This leg joins a rover's right rear wheel drive to the level beam of its rocker, 25 a year, outdoors. From the top of the drive's aluminium foot plate, which is square to the leg, the leg's axis rises at 45° and meets the axis of the beam, a 25.4 mm square 6061 tube with a 3.175 mm wall, after 80.1 mm; on its upper rear face sits a push rod's bracket, 30 × 15.9 mm, centred 26.15 mm up and 4.75 mm outboard, with two M3 screws 20 mm apart that carry 114 N. A 4.5 mm lead with an 8 × 4 mm plug comes up on the hull's side and must run protected into the beam, through a grommet for a 10 mm hole, and at the beam the wheel's worst knock bends the leg with 28 N m sideways and 24 N m fore and aft.

The lead wants a hollow leg and the beam is square tube, so the same 25.4 × 3.175 mm 6061 tube gives a matching weld all round. Its section modulus is 1,867 mm³. Even with both moments added, 52 N m makes 28 MPa, well below what 6061 keeps beside a weld.

The foot end is sawn square. The top is mitred at 22.5°, half of the 45° turn, so the two tubes meet face to face; its long side is 85.4 mm and its short side 74.9 mm.

The lead enters by a 10 mm hole in the wall toward the hull, 24 mm above the foot. That height leaves room for the lead to bend, and the plug, 8.9 mm across its corners, passes the hole.

The bracket's two M3 threads are tapped straight into the wall, 16.15 and 36.15 mm up. At 3.175 mm they have six turns, enough for this load.

CAD program (build123d, mm):

```python
"""Rear leg right."""

import math
from build123d import *

WHEEL_DROP = 82
LEG_ANGLE = 45
TUBE, TUBE_WALL = 25.4, 3.175
LEAD_HOLE = 10
LEG_LEAD = 24
BLOCK_TOP = 29.5
FOOT_THICK = 6.35
LEG_START = BLOCK_TOP + FOOT_THICK
LEG_LENGTH = WHEEL_DROP / math.sin(math.radians(LEG_ANGLE)) - LEG_START
BRACKET_ALONG, BRACKET_SIZE, BRACKET_SCREWS = 62, (30, 15.9, 12.7), 10


def frame(origin=(0, 0, 0), z=(0, 0, 1), x=None):
    return Location(Plane(origin, x or ((1, 0, 0) if abs(Vector(z).X) < 0.9 else (0, 1, 0)), z))


def drilled(d, depth, mouths, way):
    """Cuts holes from their mouths along a direction."""
    with Locations(*(frame(mouth, way) for mouth in mouths)):
        Cylinder(d / 2, depth, align=(Align.CENTER, Align.CENTER, Align.MIN), mode=Mode.SUBTRACT)


def both(half):
    return -half, half


MITRE = TUBE / 2 * math.tan(math.radians(LEG_ANGLE / 2))
TUBE_INSIDE = TUBE - 2 * TUBE_WALL
BRACKET_HOLES, BRACKET_OFFSET = [BRACKET_ALONG - LEG_START + z for z in both(BRACKET_SCREWS)], (TUBE - BRACKET_SIZE[1]) / 2
inner = -1
with_bracket = True

with BuildPart() as tube:
    with BuildSketch(Plane.XZ):
        Polygon((-TUBE / 2, 0), (TUBE / 2, 0), (TUBE / 2, LEG_LENGTH + MITRE), (-TUBE / 2, LEG_LENGTH - MITRE), align=None)
    extrude(amount=TUBE / 2, both=True)
    Box(TUBE_INSIDE, TUBE_INSIDE, 3 * LEG_LENGTH, mode=Mode.SUBTRACT)
    drilled(LEAD_HOLE, TUBE, [(0, 0, LEG_LEAD)], (0, inner, 0))
    if with_bracket:
        drilled(3, TUBE, [(0, -inner * BRACKET_OFFSET, z) for z in BRACKET_HOLES], (1, 0, 0))

result = tube.part
```
